At a robot arm's elbow, two joint units cross at right angles in one housing. 120 are needed a year.

Datum: where the two axes cross.

- The bend unit is seated on a face 60 mm out along its axis, the roll unit on a face 130 mm down the forearm.
- Each unit needs a 78 mm bore, twelve M3 threads on 84 mm and a 3 mm pin hole on that circle. Its flange is 95 mm.
- Behind its face, each unit is 78 mm across for 55 mm; brake and board, up to 70 mm across, reach to 90 mm.
- The forearm's skirt, 97 mm inside, turns round the lower end up to 113.3 mm from the datum.
- Through a service opening at the back, a connector of 24 × 8.4 × 41 mm is latched. The opening's cap is 58 mm, with a 41 mm hole and three M3 on 49 mm.
- Torque: 107 N m peak, 191 for a moment.
- Smooth outside, wiped down, near people.

Two crossing cavities in a smooth closed body would waste most of a billet, and 120 a year don't pay for a die. The housing is sand-cast in A356 round one core. Each of the three ends is then milled in its own set-up and the outside is powder coated.

The body is a rounded limb along the roll axis, with a short barrel for the bend unit and a 12 mm blend between them. The walls are 4.5 mm. The load doesn't ask for that much: in the 102 mm limb, 191 N m gives about 191,000 / (π × 48.7² × 4.5) = 6 MPa. Metal is thicker only at the ends, where the M3 threads go up to 11 mm deep.

The lower end is milled down to a spigot of 95 mm, 18 mm long, so the forearm's skirt runs round it and hides the joint. The back narrows to a face tilted by 40° for the cap. Its opening looks down behind the bend unit, where the connector hangs.

The model, in build123d:

```python
"""Elbow housing."""

import math
from functools import cache
from types import SimpleNamespace as Sizes
from build123d import *

CAST_WALL = 4.5
BLEND = 12
OUTPUT_T = 4
BRAKE_FLANGE = 2
RING_LEAD_R, RING_LEAD_D, RING_LEAD_ANGLES = 38.9, 2, (-3, 3)  # for the wrist's housing; the elbow's has no such holes
SMALL_CAP = Sizes(d=58, hole=41, pcd=49)
CAP_LAND = 8
CASE_DOWEL = (3, 7.5, 4.5)
SIGNAL_PIN = (2, 1.5, 0.8)
HEAVY, MIDDLE, THIN = Sizes(core=3.4, pad=4.6, hole=3), Sizes(core=2.4, pad=3.2, hole=1.9), Sizes(core=1.6, pad=2.4, hole=1.4)
WAVE_H = 1.5  # a wave washer as fitted; free, it stands 3 high
LARGE = Sizes(
    name="Large", frame=25, rated=87, peak=204, amps=20, kt=0.17, ohms=0.35, grams=(1428, 420, 200, 164, 168, 120, 360),
    flange=115, flange_t=9, pcd=102, bolts=12, bolt=4, bolt_l=20, body=90, depth=27.5, out_z=21, out_d=76, out_pcd=57, outs=12, out_m=4, bore=29, shaft=35, in_d=42, in_z=-33.5, in_pcd=35.5,
    motor=85, stack=13, winding=5.5, gap_d=63, rotor_bore=51, rim=2.2, stack_z=-35, torque=1.4, seat_l=20,
    bearing=("6805", 25, 37, 7), shoulder=28, tube=20, pilot=32, web=7, brake=(71, 19, 3.2), brake_watts=9, post_pcd=78, post=27, lead_r=37.8, bush=(16, 12, 24), ring=36, ring_grams=10, board=86, board_hole=20,
    steady=("6704", 20, 27, 4), wave=(31, 0.4, 60), dowel=5, lead=4, bridge=1.8, bus=HEAVY, onward=MIDDLE, fuse=20, guide=(12, 9, 25), coupler=("Bus coupler", 36))
MEDIUM = Sizes(
    name="Medium", frame=20, rated=52, peak=107, amps=15, kt=0.13, ohms=0.5, grams=(938, 276, 120, 89, 103, 72, 170),
    flange=95, flange_t=8, pcd=84, bolts=12, bolt=3, bolt_l=18, body=74, depth=25.5, out_z=19, out_d=62, out_pcd=46, outs=8, out_m=4, bore=21, shaft=26, in_d=34, in_z=-31.5, in_pcd=27.5,
    motor=70, stack=10, winding=5, gap_d=51, rotor_bore=40, rim=2, stack_z=-32.5, torque=0.75, seat_l=16,
    bearing=("6804", 20, 32, 7), shoulder=21.6, tube=15, pilot=26, web=7, brake=(52, 14, 1.3), brake_watts=6, post_pcd=60, post=22, lead_r=29, bush=(12, 12, 17), ring=36, ring_grams=10, board=70, board_hole=20,
    steady=("6702", 15, 21, 4), wave=(26.4, 0.4, 50), dowel=4, lead=3.5, bridge=1, bus=MIDDLE, onward=THIN, fuse=10, guide=(10, 6.5, 21), coupler=("Bus coupler", 37))
SMALL = Sizes(
    name="Small", frame=14, rated=10, peak=36, amps=10, kt=0.07, ohms=0.8, grams=(483, 142, 74, 40, 43, 33, 70),
    flange=74, flange_t=7, pcd=64, bolts=8, bolt=3, bolt_l=16, body=54, depth=26, out_z=19, out_d=45, out_pcd=34, outs=8, out_m=3, bore=14, shaft=18, in_d=27, in_z=-32.5, in_pcd=20.5,
    motor=50, stack=8, winding=4, gap_d=35, rotor_bore=26, rim=1.6, stack_z=-36, torque=0.25, seat_l=16,
    bearing=("6801", 12, 21, 5), shoulder=14.4, tube=8, pilot=16, web=8.5, brake=(34, 12, 0.3), brake_watts=6, post_pcd=42, post=20, lead_r=20.5, bush=(5, 5, 10), ring=22, ring_grams=4, board=52, board_hole=9,
    steady=("MR128", 8, 12, 3.5), wave=(17, 0.3, 30), dowel=3, lead=3, bridge=1, bus=THIN, onward=None, fuse=0, guide=(5, 6.5, 13.5), coupler=("Wrist coupler", 35))
for j in (LARGE, MEDIUM, SMALL):
    j.case = j.body + 4
    j.wall_z = j.stack_z - j.stack - j.winding - 1.5  # inner face of the case's rear wall
    j.rear_z = j.wall_z - j.bearing[3] - WAVE_H
    j.seat_z = j.in_z - j.seat_l + 3.5  # the rotor's seat ends here
    j.steady_z = j.seat_z + 3.5
    j.ring_z = j.rear_z - j.brake[1] - 4  # end of the rotor shaft
    j.flats, j.flats_z = j.bearing[1] - 1, j.rear_z - 0.5  # across the shaft's two flats, and where they end
    j.board_z = j.rear_z - BRAKE_FLANGE - j.post
    j.link_z = j.out_z + OUTPUT_T  # the next link bears here
    j.spread = (SIGNAL_PIN[0] + SIGNAL_PIN[1] + j.bus.pad) / 2 + 0.5  # of a lead's power holes, from the middle of its four signal holes
    j.saddle = j.guide[1] + 0.5  # the cable guide's top, over the board
ELBOW_LIMB = [(0, -112, 0, 51, 51), (0, -84, 0, 54, 54), (0, -54, 0, 56, 56), (-1, -22, 4, 57, 57), (-5, 8, 13, 53, 53), (-13, 35, 26, 43, 43), (-24, 54, 40, 30, 30)]
ELBOW_BARREL = [(0, 46), (30, 50), (60, 52)]
WRIST_LIMB = [(0, -104, 0, 44, 44), (0, -78, 0, 46, 46), (0, -50, 0, 48, 48), (0, -22, 3, 49, 49), (-2, 6, 11, 47, 47), (-8, 32, 23, 40, 40), (-17, 52, 35, 30, 30)]
WRIST_BARREL = [(0, 39), (30, 42), (60, 44)]
ROLL_SPIGOT, FLANGE_SPIGOT = 18, 14
RADIAL_M, RADIAL_SINK, RADIAL_RECESS = 4, 8.2, 16  # for screws round other castings' sockets; the elbow housing has none
CLEARANCE = {3: 3.4, 4: 4.5, 5: 5.5, 6: 6.6, 8: 9}
DOWN = (Align.CENTER, Align.CENTER, Align.MAX)
FLIP = Rot(180, 0, 0)
HALF_TURNS = (Location(), Rot(0, 0, 180))  # as it stands, and turned half round about z


def circle_of(pcd, count, start=0, z=0):
    return [Rot(0, 0, start + k * 360 / count) * Pos(pcd / 2, 0, z) for k in range(count)]


def on(frame, places):
    return [frame * place for place in places]


def holes(places, d, depth):
    with Locations(*places):
        Cylinder(d / 2, depth, align=DOWN, mode=Mode.SUBTRACT)


def turned(profile, mode=Mode.ADD, at=Location()):
    """Revolves an outline of (diameter, z) about the z axis of a place."""
    outline = Face(Wire.make_polygon([(d / 2, 0, z) for d, z in profile]))
    add(at * Solid.revolve(outline, 360, Axis.Z), mode=mode)


def port(place, rim, land, bores, holes=(), spigot=None, floor=None, plug=None, dowels=None):
    """land: how deep the metal is; bores: (diameter, depth), widest first; holes: (places, diameter, depth); spigot: (diameter, length) turned out of the rim;
    floor: (diameter, depth) of a spot face on the far wall; plug: the land's diameter, where it doesn't fill the section; dowels: reamed holes."""
    return Sizes(place=place, rim=rim, land=land, bores=bores, holes=holes, spigot=spigot, floor=floor, plug=plug or 2 * rim + 24, dowels=dowels)


def row_place(row, way):
    return Location((0, row[0], row[1]), (row[2], 0, 0)) * (FLIP if way < 0 else Location())


def barrel_place(row, way):
    return Location((0, row[0], 0), (-90 * way, 0, 0))


def case_dowel(j, z=0):
    """One pin through the motor case's flange clocks reducer, case and housing. Its diamond head leaves the centring of the reducer to the case's bore."""
    return circle_of(j.pcd, 1, 180 / j.bolts, z)


def joint_seat(place, rim, j, spigot=0, clock=Location()):
    """Takes a joint's motor case, and the screws through its reducer's flange."""
    land = max(14, spigot + 6)
    return port(place * Pos(0, 0, spigot), rim, land, [(j.case + 0.04, land)], [(circle_of(j.pcd, j.bolts), j.bolt, 11)], spigot and (j.flange, spigot), dowels=(on(clock, case_dowel(j)), CASE_DOWEL[0], 6))


def cap_seat(place, rim, cap, floor=None):
    return port(place, rim, CAP_LAND + 1, [(cap.hole, CAP_LAND + 1)], [(circle_of(cap.pcd, 3, 90), 3, CAP_LAND - 1)], floor=floor, plug=cap.d + 8)


def joint_housing(limb, barrel, j, spigot=0):
    """Two crossed joints in one body, with a cap on its back. The deep one is turned half round, so that its lead to the other rises behind that one's board."""
    return Sizes(limb=limb, barrel=barrel, radial=[], ports=[joint_seat(row_place(limb[0], -1), limb[0][3], j, spigot, HALF_TURNS[1]), joint_seat(barrel_place(barrel[-1], 1), barrel[-1][1], j), cap_seat(row_place(limb[-1], 1), limb[-1][3], SMALL_CAP)])


ELBOW = joint_housing(ELBOW_LIMB, ELBOW_BARREL, MEDIUM, ROLL_SPIGOT)
WRIST = joint_housing(WRIST_LIMB, WRIST_BARREL, SMALL, FLANGE_SPIGOT)
LEAD_HOLES = [Rot(0, 0, angle) * Pos(0, RING_LEAD_R) for angle in RING_LEAD_ANGLES]
RING_LEADS = on(WRIST.ports[0].place * Pos(0, 0, -FLANGE_SPIGOT), LEAD_HOLES)


def limb_solid(rows, wall=0):
    """A loft through ellipses; with a wall, the room inside."""
    sections = []
    for k, (y, z, tilt, rx, ry) in enumerate(rows):
        a, b = rows[max(k - 1, 0)], rows[min(k + 1, len(rows) - 1)]
        turn = math.radians(tilt)
        along = abs((b[1] - a[1]) * math.cos(turn) - (b[0] - a[0]) * math.sin(turn))
        drift = abs((b[0] - a[0]) * math.cos(turn) + (b[1] - a[1]) * math.sin(turn))
        in_x = wall * math.hypot(1, (b[3] - a[3]) / along)
        in_y = max(in_x, wall * math.hypot(1, (abs(b[4] - a[4]) + drift) / along))
        sections.append(Location((0, y, z), (tilt, 0, 0)) * Wire([Edge.make_ellipse(rx - in_x, ry - in_y)]))
    return Solid.make_loft(sections)


def barrel_solid(rows, wall=0):
    """A body of revolution about y; with a wall, the room inside."""
    points = []
    for k, (y, r) in enumerate(rows):
        a, b = rows[max(k - 1, 0)], rows[min(k + 1, len(rows) - 1)]
        points.append(Vector(r - wall * math.hypot(1, (b[1] - a[1]) / (b[0] - a[0])), y + wall * (k == 0), 0))
    ends = [points[-1], Vector(0, points[-1].Y, 0), Vector(0, points[0].Y, 0), points[0]]
    return Solid.revolve(Face(Wire([Edge.make_spline(points), *(Edge.make_line(p, q) for p, q in zip(ends, ends[1:]))])), 360, Axis.Y)


def skin(casting):
    with BuildPart() as outside:
        add(limb_solid(casting.limb))
        if casting.barrel:
            add(barrel_solid(casting.barrel))
            limb, barrel = (outside.faces().filter_by(kind)[0].edges() for kind in (GeomType.BSPLINE, GeomType.REVOLUTION))
            fillet([edge for edge in limb if edge in barrel], BLEND)
    return outside.part


def room(casting):
    with BuildPart() as inside:
        add(limb_solid(casting.limb, CAST_WALL))
        if casting.barrel:
            add(barrel_solid(casting.barrel, CAST_WALL))
        for end in casting.ports:
            holes([end.place * Pos(0, 0, 10)], end.plug, end.land + 10)
    return inside.part


def bore_out(bores, at=Location()):
    """Stepped bores, with a lead-in at each mouth."""
    profile, z = [(0, 1), (bores[0][0] + 1, 1)], 0
    for d, depth in bores:
        profile += [(d + 1, z), (d, z - 0.5), (d, -depth)]
        z = -depth
    turned(profile + [(0, z)], Mode.SUBTRACT, at)


def machined(casting):
    with BuildPart() as piece:
        add(skin(casting))
        add(room(casting), mode=Mode.SUBTRACT)
        for end in casting.ports:
            if end.spigot:
                d, length = end.spigot
                turned([(0, 0), (d - 1, 0), (d, -0.5), (d, -length), (0, -length)], at=end.place)
            bore_out(end.bores[:-1] + [(end.bores[-1][0], end.land + 0.5)], end.place)
            if end.floor:
                holes([end.place * Pos(0, 0, 2 - end.floor[1])], end.floor[0], 2)
            for places, d, depth in filter(None, (*end.holes, end.dowels)):
                holes(on(end.place, places), d, depth)
        for places, depth, kind in casting.radial:
            bore, sink = RADIAL_M if kind == "tapped" else CLEARANCE[RADIAL_M], RADIAL_SINK
            for place in places:
                head = [(0, RADIAL_RECESS), (sink, RADIAL_RECESS), (sink, 0), (bore, 0)] if kind == "sunk" else [(0, 0), (bore, 0)]
                turned(head + [(bore, -depth), (0, -depth)], Mode.SUBTRACT, place)
        if casting is WRIST:
            holes(RING_LEADS, RING_LEAD_D, 7.4)
    return piece.part


@cache
def make_elbow_housing():
    return machined(ELBOW)


result = make_elbow_housing()
```
